Please design the lid of a wooden automaton's box. It also has to keep two A-frames from being pulled out.

Datum: the middle of the box, on the plane where the lid lies.
- End walls: tabs 3 × 8 mm at x ±93.5, y -25, 0 and 25, standing 7 mm up.
- Front rail, y -35 to -32: tabs 9 mm wide and 3 mm high at x ±42 and ±82. Rear frame, y 32 to 35: the same at x ±42.
- A-frames: 3 mm thick and 40 mm wide, centred on y ±9.2. Below the lid their feet are 52 mm wide.
- A 3 mm lever, centred on y 0, sweeps x -27 to -10.

A finger on the seesaw puts up to 22 N on the pair of frames, 45 mm above the datum. The box is 200 × 70 mm outside. The lid drops on last, by hand, without glue. We need 5,000 a year.

The lid has to drop over everything at once, so every joint is an opening straight through one flat plate. I cut it by laser from 3 mm plywood, 202 × 72 mm with 4 mm corners, which leaves a 1 mm lip round the box.

Six closed slots grip the wall tabs. They are 0.1 mm under the tab in length and 0.05 mm in width, and these hold the lid down. The rail tabs lie too near the edge for closed slots, so they get notches 8.9 mm wide, open at the lip.

Each A-frame passes through a slot 39.9 mm long. Its 52 mm foot cannot follow, and is caught by about 6 mm at each end. The slots also steady the frames against the sideways push.

The lever's opening runs from x -27.5 to -6 and is 4 mm wide, which leaves 0.5 mm on each face.

The model, in build123d:

```python
"""Deck. Drops over the A-frames and shuts their feet in."""

from build123d import *

PLY = 3
PRESS, SNUG = 0.1, 0.05  # a slot is this much under its tab, along and across
FLOAT = 0.2  # end float on each side of a moving piece
GAP = 0.5  # room beside a piece that must not rub
TAB = 9
LENGTH = 200
DEPTH = 70
SIDE_Y = DEPTH / 2
INSIDE_X = 92
WALL_X = INSIDE_X + PLY / 2
FRAME_Y = SIDE_Y - PLY / 2
DECK_LIP, DECK_R = 1, 4
PROUD_TAB_Y = (-25, 0, 25)
PROUD_TAB_W = 8
DECK_TAB_X, REAR_DECK_TAB_X = (-82, -42, 42, 82), (-42, 42)
BEAM_Y = -PLY / 2
STAND_GAP = 5 * PLY + 2 * FLOAT
STAND_W = 40
LEVER_SLOT_X = (-27.5, -6)  # the lever's way through the deck
STAND_Y = (-STAND_GAP / 2 - PLY, STAND_GAP / 2)


def patch(left, right, bottom, top, radius=0, mode=Mode.ADD):
    with Locations(((left + right) / 2, (bottom + top) / 2)):
        if radius:
            RectangleRounded(right - left, top - bottom, radius, mode=mode)
        else:
            Rectangle(right - left, top - bottom, mode=mode)


def slots(xs, ys, width, height):
    """Slots that grip tabs of this size."""
    with Locations(*[(x, y) for x in xs for y in ys]):
        Rectangle(*[size - (SNUG if size == PLY else PRESS) for size in (width, height)], mode=Mode.SUBTRACT)


def notches(xs, ys, width, height):
    """Notches or openings of exactly this size."""
    with Locations(*[(x, y) for x in xs for y in ys]):
        Rectangle(width, height, mode=Mode.SUBTRACT)


def passage(left, right, front):
    """A slot in a level plate, for a moving piece whose front face is at that y."""
    patch(left, right, front - GAP, front + PLY + GAP, mode=Mode.SUBTRACT)


with BuildPart() as deck:
    with BuildSketch():
        RectangleRounded(LENGTH + 2 * DECK_LIP, DEPTH + 2 * DECK_LIP, DECK_R)
        slots((-WALL_X, WALL_X), PROUD_TAB_Y, PLY, PROUD_TAB_W)
        notches(DECK_TAB_X, (-FRAME_Y - DECK_LIP / 2,), TAB - PRESS, PLY + DECK_LIP)
        notches(REAR_DECK_TAB_X, (FRAME_Y + DECK_LIP / 2,), TAB - PRESS, PLY + DECK_LIP)
        slots((0,), [y + PLY / 2 for y in STAND_Y], STAND_W, PLY)
        passage(*LEVER_SLOT_X, BEAM_Y)
    extrude(amount=PLY)

result = deck.part
```
